An energy chain brings the leads up to a moving arm, and its last link has to be held below the arm's root. That root is a 10 mm stainless plate, upright, with a straight lower edge. From its front face and lower edge, the link's centreline lies 28 mm forward, and the link, 30 mm wide, reaches from the edge to 25 mm below it. Its flat mounting side faces sideways, 7.5 mm in from the lower edge's right end, and has M3 threads 6.5 and 18.5 mm below the edge. A cable guard on the plate's face begins 30 mm above the edge. The chain tugs with up to 20 N in any direction, at every stroke. We build 150 arms a year.

The link hangs below the plate and faces sideways, so a flat tab standing edge-on to the plate reaches it without a bend. I cut it from 3 mm 304 by laser and weld it to the plate's front face.

The tab is 43 mm deep, which backs the link over its full 30 mm width, and 47 mm high. The lower 25 mm carry the link. The upper 22 mm overlap the plate as weld length, and end 8 mm below the cable guard.

A sideways tug is the worst case: 20 N × 28 mm on a section 22 × 3 mm gives 560 / 33 = 17 MPa in bending. Its pull at the link's lower end, 36 mm below the weld's middle, adds 3 × 720 / 198 = 11 MPa of shear. Both are low enough for a load that repeats at every stroke. Two 3.4 mm holes take the link's screws.

The model, in CadQuery:

```python
"""Arm bracket, placed as in the whole machine: the plate's front face lies on y = -230 and looks to -y,
its lower edge is at z = 880, and that edge's right end at x = -288."""

import cadquery as cq

SKIN = 1.5
PLATE = 3
CLEAR = {3: 3.4, 4: 4.5, 5: 5.5, 6: 6.6, 8: 9}
BLOCK_H = 30
COL_L = -396
COL_BACK = -175
SPINE_T = 5
SPINE_FACE = COL_BACK - SPINE_T
LIFT_FACE = SPINE_FACE - BLOCK_H
LIFT_PLATE_T = 10
TONGUE_LOW = 880
TONGUE_T = 10
CHAIN_H, CHAIN_END_L, CHAIN_HOLES = 15, 25, 12
LIFT_CHAIN_W, LIFT_CHAIN_R, LIFT_CHAIN_Y, LIFT_CHAIN_Z = 30, 38, -258, (555, 855)
LIFT_CHAIN_X = [COL_L + SKIN + SPINE_T + PLATE + CHAIN_H / 2 + across for across in (0, 2 * LIFT_CHAIN_R)]
LIFT_CHAIN_SCREWS = [[(LIFT_CHAIN_Y, z + (CHAIN_END_L + side * CHAIN_HOLES) / 2) for side in (-1, 1)] for z in LIFT_CHAIN_Z]
ARM_BACK = LIFT_FACE - LIFT_PLATE_T
TONGUE_FACE = ARM_BACK - TONGUE_T


def make_arm_bracket():
    plane = cq.Workplane("YZ", origin=(LIFT_CHAIN_X[1] + CHAIN_H / 2, 0, 0))
    y0, y1 = LIFT_CHAIN_Y - LIFT_CHAIN_W / 2, TONGUE_FACE
    z0, z1 = LIFT_CHAIN_Z[1], TONGUE_LOW + 22
    holes = plane.pushPoints(LIFT_CHAIN_SCREWS[1]).circle(CLEAR[3] / 2).extrude(PLATE)
    return (
        plane.center((y0 + y1) / 2, (z0 + z1) / 2)
        .rect(y1 - y0, z1 - z0)
        .extrude(PLATE)
        .edges("|X")
        .fillet(1)
        .cut(holes)
    )


result = make_arm_bracket()
```
